In a robotic mower, this rocker under the shell links the stop button and the carrying handle to two magnets, which must rise 3 mm when either is used; 30,000 a year are needed, for outdoor use. Measured from its hinge axis, the button's two posts end 74 mm ahead, 25 mm to each side and 7.5 mm up, where the shell's underside also lies; they pass the shell in 10 mm holes and take 4.2 mm screws from below; the magnets, 10 x 5 mm, sit 58 mm behind, 18 mm to each side, with their lower faces 29.5 mm down; and the handle's hollow grip has its ceiling 14 mm up, from 88 to 115 mm behind, reached through an opening 67 mm wide. Slots 5.3 mm wide in the shell, 33 and 40 mm from the centre line, take the hinge, the sealed lid lies 32.5 mm down with ribs 21.5 mm down, the swing is 3 degrees against 7 to 11 N of button springs, and a lifting hand may press the tail with 95 N.

A press at the button's corner must not cock the rocker, so I make it 64 mm wide, with 5 mm trunnions that stand out 10.5 mm at each side. It is moulded in PA6-GF30 for stiffness, as a 2.5 mm plate with edge and cross ribs 12 mm deep overall. Two crossed ribs between button and hinge resist twist.

The tail rises into the grip as a paddle. Its top is tilted so that after 3 degrees it lies flat against the grip's ceiling, and the 95 N of a lift passes straight into the handle. To get there the hand needs only about 11 × 74 / 114 = 7 N.

The magnets drop from above into two long cups and rest on floors 1.2 mm thick, so one that comes unglued can't fall onto the lid. That leaves 1.8 mm of air. Bosses 13.4 mm wide under the button's posts rest on the shell and set the upper position. The mould parts through the trunnions.

The model, in FreeCAD:

```python
"""Stop lever. A rocker under the shell. The button on its nose or a hand under its tail lifts its two magnets away from their sensors, on a circuit board under the lid.
The origin lies on the ground under the middle of the mower's rear axle, and the nose points to -x; the hinge axis is at x = -30, z = 212.5."""

import math
import FreeCAD as App
import Part
from FreeCAD import Vector

WALL = 3
SIDES = (-1, 1)  # left, right
CLEAR = 4.5
TOP = 223
STOP_X = -104
STOP_POSTS = [(STOP_X, s * 25) for s in SIDES]
PIVOT_X, PIVOT_Z, PIVOT_D, STOP_ANGLE = -30, 212.5, 5, 3  # the stop lever's hinge
LEVER_FRONT, LEVER_KNEE, LEVER_Y, LEVER_WALL = -112, 50, 32, 2.5
STOP_MAGNETS, STOP_MAGNET_Z = [(28, s * 18) for s in SIDES], 183
GRIP_X = (48, 57, 86, 101)
GRIP_TOP = 229.5


def tan(degrees):
    return math.tan(math.radians(degrees))


def peg(d, root, tip, draft=0.6):
    """A boss or core pin along z, d across at its tip and wider toward its root."""
    base, axis = Vector(0, 0, root), Vector(0, 0, tip - root)
    length = abs(tip - root)
    if draft:
        return Part.makeCone(d / 2 + length * tan(draft), d / 2, length, base, axis)
    return Part.makeCylinder(d / 2, length, base, axis)


def rib(length, thick, root, tip, draft=0.6):
    """A wall along x that stands from root to tip, thick at its tip."""
    more = 2 * abs(tip - root) * tan(draft)
    wires = []
    for z, m in ((root, more), (tip, 0)):
        x, y = (length + m) / 2, (thick + m) / 2
        wires.append(Part.makePolygon([Vector(-x, -y, z), Vector(x, -y, z), Vector(x, y, z), Vector(-x, y, z), Vector(-x, -y, z)]))
    return Part.makeLoft(wires, True, True)


def lever_line(down=0):
    """The stop lever's top from nose to tail, or a line so far under it. Pressed, its paddle lies against the inside of the handle's grip."""
    pivot, roof, bend = Vector(PIVOT_X, 0, PIVOT_Z), GRIP_TOP - WALL, GRIP_X[2] - 1.5
    turn = App.Rotation(Vector(0, 1, 0), STOP_ANGLE)
    paddle = [pivot + turn.multVec(Vector(x, 0, z) - pivot) for x, z in ((GRIP_X[1] + 6, roof), (bend, roof), (bend + 8.5, roof - 4.6))]
    line = [Vector(LEVER_FRONT, 0, PIVOT_Z + LEVER_WALL), Vector(LEVER_KNEE, 0, PIVOT_Z + LEVER_WALL), *paddle]
    return [p + Vector(0, -LEVER_Y, -down) for p in line]


def at(spots, *bodies):
    """Copies of the bodies at each spot."""
    return [body.translated(Vector(x, y, 0)) for x, y in spots for body in bodies]


top, low, side, foot = PIVOT_Z + LEVER_WALL, PIVOT_Z - 9.5, LEVER_Y - 1.4, STOP_MAGNET_Z - 1.2
bay = PIVOT_X - STOP_X - 10

outline = lever_line() + lever_line(LEVER_WALL)[::-1]
plate = Part.Face(Part.makePolygon(outline + outline[:1])).extrude(Vector(0, 2 * LEVER_Y, 0))

bodies = [Part.makeCylinder(PIVOT_D / 2, 11.5, Vector(PIVOT_X, s * (LEVER_Y - 1), PIVOT_Z), Vector(0, s, 0)) for s in SIDES]  # trunnions
bodies += at([((LEVER_FRONT + LEVER_KNEE - 2) / 2, s * side) for s in SIDES], rib(LEVER_KNEE - LEVER_FRONT - 4, 1.6, top - 1, low))
bodies += at([(x, 0) for x in (PIVOT_X - bay, PIVOT_X, STOP_MAGNETS[0][0])], rib(1.6, 2 * side, top - 1, low))
brace = rib(math.hypot(bay, 2 * side) - 1, 1.6, top - 1, low)
slant = math.degrees(math.atan2(2 * side, bay))
bodies += at([(PIVOT_X - bay / 2, 0)], *[brace.rotated(Vector(0, 0, 0), Vector(0, 0, 1), s * slant) for s in SIDES])  # against twist
bodies += at(STOP_POSTS, peg(13.4, top - 1, TOP - WALL)) + at(STOP_MAGNETS, peg(13.6, top - 1, foot))
lever = plate.multiFuse(bodies).removeSplitter()

holes = at(STOP_POSTS, peg(8.6, PIVOT_Z - 1, TOP - 2 * WALL), peg(CLEAR, PIVOT_Z, TOP, 0))
holes += at(STOP_MAGNETS, peg(10.2, top + 1, STOP_MAGNET_Z), peg(4, top, foot - 1, 0))  # the magnets lie on a floor, and can't drop onto the lid
lever = lever.cut(holes).removeSplitter()

result = lever
Part.show(result)
```
